A tracked fire robot has a watertight hull with a hatch on top. This part is the upper side wall, between the lower hull side and the hatch frame. Datum: x forward from mid-wheelbase, z up from the ground.

- Outer face 260 mm from the centre plane, flush with the lower side, which ends at z 346.
- Hatch frame's underside at z 430.
- Rear end flush with a tail plate whose outer face runs from x −660, z 430 to x −700, z 346.
- Front end under a nose plate that falls 27° forward; its underside passes x 591, z 430.
- Two 26 mm latch bosses touch the outer face at x 160 and 526, from z 390 up. Each may be pulled up with 1,300 N, 13 mm outside the face.
- A gas strut's pin (200 N) has an 11.9 mm spigot at x 165, z 372.
- Hands reach the edges. Outdoors, wet. 120 a year, left and right.

Every edge of this wall belongs to a neighbour, so the outline is a plain four-sided plate: 84 mm high, 1,456 mm long at the foot and 1,251 mm at the top. I laser-cut it flat from S235, which welds to the plates round it and needs no bend.

The thickness is 5 mm. A latch pulls 15.5 mm from the plate's middle, so it bends the wall with 1,300 × 15.5 = 20 N m. If only 84 mm of length takes that, less the 12 mm pin hole, the section modulus is 72 × 5²/6 = 300 mm³ and the stress 67 MPa. S235 carries that easily.

The strut pin gets a 12 mm through hole, which locates its spigot for welding. The plate is flat and the hole goes right through, so one blank serves both sides when turned over. The edges all round are broken by 0.4 mm for the hands.

The model, in build123d:

```python
"""Coaming. x and z run from the brief's datum; y = 0 is the middle of the plate, which stands 257.5 from the centre plane."""

from math import cos, radians, sin, tan
from build123d import *

HULL_T = 5
PLATE_T = 4
EDGE_BREAK = 0.4  # chamfer on the outline's cut edges, for the hands
SHEER_Z = 346
STERN_X = -700
RIM_Z = 434
HATCH_X0 = -660
HATCH_X1 = 590
SLOPE = 27
GLACIS_X = HATCH_X1 + PLATE_T * sin(radians(SLOPE))
STRUT_FOOT = (165, 372)
CUT = Mode.SUBTRACT
X, Y, Z = Vector(1, 0, 0), Vector(0, 1, 0), Vector(0, 0, 1)


def place(origin, z=Z, x=None):
    """A place whose z axis points along z."""
    z = Vector(z).normalized()
    return Location(Plane(origin, x_dir=x or (X if abs(z.X) < 0.9 else Y) - z * z.dot(X if abs(z.X) < 0.9 else Y), z_dir=z))


def outline(points, plane=Plane.XY):
    """A polygon; a third number rounds that corner."""
    with BuildSketch(plane) as sketch:
        with BuildLine():
            Polyline(*[p[:2] for p in points], close=True)
        make_face()
        for p in points:
            if len(p) > 2:
                fillet(sketch.vertices().sort_by_distance((*p[:2], 0))[0], p[2])
    return sketch.sketch


def break_edges(sheet, t, size, rims=(), feet=()):
    """Chamfers the square edges along the outline and the windows of a sheet t thick, and the rims of holes that stay open, but not the feet that it stands on. Size 0 leaves it as it is cut."""
    if size:
        faces, square = [(face, face.edges()) for face in sheet.faces()], list(rims)
        for edge in sheet.edges():
            normals = [face.normal_at(edge @ 0.5) for face, edges in faces if any(map(edge.is_same, edges))]
            if edge.length > 2 * t and not edge.is_closed and edge not in feet and abs(normals[0].dot(normals[-1])) < 0.1:
                square.append(edge)
        chamfer(square, size)


def rods(d, starts, way, length, mode=Mode.ADD):
    with Locations(*[place(start, way) for start in starts]):
        Cylinder(d / 2, length, align=(Align.CENTER, Align.CENTER, Align.MIN), mode=mode)


def holes(d, starts, way, depth):
    rods(d, starts, way, depth, CUT)


def at_y(points, y):
    return [(a, y, b) for a, b in points]


def glacis_z(x, under=0):
    return RIM_Z - (x - GLACIS_X) * tan(radians(SLOPE)) - under / cos(radians(SLOPE))


def glacis_x(z, under=0):
    return GLACIS_X + (glacis_z(GLACIS_X, under) - z) / tan(radians(SLOPE))


TAIL_LINE = [(HATCH_X0, RIM_Z - PLATE_T), (STERN_X, SHEER_Z)]
edge = EDGE_BREAK

top = RIM_Z - PLATE_T
with BuildPart() as coaming:
    extrude(outline([*TAIL_LINE, *((glacis_x(z, PLATE_T), z) for z in (SHEER_Z, top))], Plane.XZ), HULL_T / 2, both=True)
    holes(12, at_y([STRUT_FOOT], -HULL_T / 2), Y, HULL_T)
    break_edges(coaming, HULL_T, edge)

result = coaming.part
```
